Please design the seal for a cable entry on a motor cover. A flat plate, 62 x 40 mm with 5 mm corner radii, is screwed to a milled pad. Under it the pad has a window with round ends, 44 x 30 mm, through which the harness's plugs are passed during assembly. The seal mustn't narrow that window.

Measured from the plate's middle, four M4 screws stand at ±26 and ±15 mm. The finished joint is 1.2 mm thick. Outside there is fibre dust and oil mist; inside are a brake and a resolver, with no pressure difference. The joint is opened when a motor is changed. Each robot has four such entries, so 4,000 a year.

Oil mist asks for NBR, and a flat seal in these numbers is cut from sheet on a steel-rule die. The sheet is 1.5 mm thick, so the 1.2 mm joint squeezes it by 20 %.

The outline follows the plate. A rim 5 mm wide leaves an opening of 52 x 30 mm, which is flush with the window's long sides and wider than its ends.

The screws stand at the corners of that opening, where a plain rim would be cut open by their holes. Each 4.5 mm hole therefore has an eye 9 mm across, which keeps 2.25 mm of rubber round the screw. The eyes stay about 4.7 mm clear of the window, so the plugs still pass.

The part in CadQuery (millimetres):

```python
"""Entry gasket."""

import cadquery as cq

CLEAR = {4: 4.5}

GASKET = 1.5
ENTRY_SIZE = (62, 40)
ENTRY_BOLTS = (52, 30)

corner, width, eye = 5, 5, 9

rim = (
    cq.Workplane("XY")
    .rect(*ENTRY_SIZE)
    .extrude(GASKET)
    .edges("|Z")
    .fillet(corner)
)
window = (
    cq.Workplane("XY")
    .rect(ENTRY_SIZE[0] - 2 * width, ENTRY_SIZE[1] - 2 * width)
    .extrude(GASKET)
)
eyes = cq.Workplane("XY").rarray(*ENTRY_BOLTS, 2, 2).circle(eye / 2).extrude(GASKET)
holes = cq.Workplane("XY").rarray(*ENTRY_BOLTS, 2, 2).circle(CLEAR[4] / 2).extrude(GASKET)

result = rim.cut(window).union(eyes).cut(holes)
```
